The control units of a driverless truck go on one panel behind the battery, so they can be wired on the bench. Datum: centre line and the lower pair of panel screws.

Two steel cheeks have M6 threads at x = ±170, heights 0 and 175. The battery is 1 mm in front of the cheeks' rear faces. Its plug is pulled rearward above height 203.

M4 screws hold the units through 3 mm flanges:
- computer, 30 W: centre (−85, 32), holes ±64, ±46
- safety controller: centre (48, 32), holes ±42, ±46
- converter: (107, 78) and (155, −14)
- network switch: (36, 184) and (124, 128)

A circuit board stands on four M3 press-in standoffs for 4.2 mm holes, centre (−75, 156), ±60, ±30. Together they weigh about 2 kg. 100 a year.

Nothing may stick out in front, where the battery is 1 mm away, so there can be no nuts. Every unit screws into threads in the plate itself. At 5 mm thick it gives an M4 screw seven turns, and an 8 mm screw through a 3 mm flange ends flush with the front.

Aluminium 5052-H32 suits both other needs. It spreads the computer's 30 W, and it is soft enough for the standoffs to clinch into their 4.2 mm holes. A steel sheet would weigh nearly three times as much.

The panel is a flat rectangle, 364 × 240 mm, with 8 mm corners. It covers both cheeks and ends at height 200, below the battery's plug. Four 6.6 mm holes take the M6 screws, so the wired panel comes off as one unit. It is laser cut, drilled and tapped, with no bends.

The part in FreeCAD (millimetres):

```python
"""Electronics plate.

x = 0 is the centre line, and +y points to the rear: seen from behind, +x is on the left.
The lower panel screws, height 0 in the brief, are at z = 690; the plate's front face is at y = 296.
"""

import FreeCAD as App
import Part
from FreeCAD import Vector

CHEEK_X = 170
BAY_REAR = 296
PANEL_HALF, PANEL_Z, PANEL_T, PANEL_SCREW_Z = 182, (650, 890), 5, (690, 865)
CONTROLS = {
    "Navigation computer": (140, 80, 45, -85, 722, 4),
    "Safety controller": (96, 80, 45, 48, 722, 4),
    "DC converter": (60, 80, 40, 131, 722, 2),
    "Ethernet switch": (100, 44, 26, 80, 846, 2),
}
BOARD_AT = (-75, 846)
BOARD_HOLES = (120, 60)
CLEAR = {3: 3.4, 4: 4.5, 5: 5.5, 6: 6.6, 8: 9, 10: 11, 12: 13, 16: 17.5}
REAR = Vector(0, 1, 0)
SIDES = (1, -1)


def grid(across, along, x=0, y=0):
    return [(x + i * across / 2, y + j * along / 2) for i in SIDES for j in SIDES]


def bore(diameter, places):
    """Cylinders along y through the plate, one at each (x, z) place."""
    return [Part.makeCylinder(diameter / 2, PANEL_T, Vector(x, BAY_REAR, z), REAR) for x, z in places]


def unit_holes(name):
    """A unit's screw holes as seen from behind, from its centre: x to the right, y up."""
    width, height, *_, screws = CONTROLS[name]
    corners = grid(width - 12, height + 12)
    return corners if screws == 4 else corners[::3]


def unit_screws(names):
    places = []
    for name in names:
        _, _, _, unit_x, unit_z, _ = CONTROLS[name]
        places += [(unit_x - x, unit_z + y) for x, y in unit_holes(name)]
    return places


plate = Part.makeBox(
    2 * PANEL_HALF, PANEL_T, PANEL_Z[1] - PANEL_Z[0], Vector(-PANEL_HALF, BAY_REAR, PANEL_Z[0])
)
corner_edges = [e for e in plate.Edges if abs(e.BoundBox.YLength - PANEL_T) < 0.01]
plate = plate.makeFillet(8, corner_edges)

holes = bore(CLEAR[6], [(s * CHEEK_X, z) for s in SIDES for z in PANEL_SCREW_Z])
holes += bore(4, unit_screws(CONTROLS))
holes += bore(4.2, grid(*BOARD_HOLES, *BOARD_AT))

result = plate.cut(holes)
Part.show(result)
```
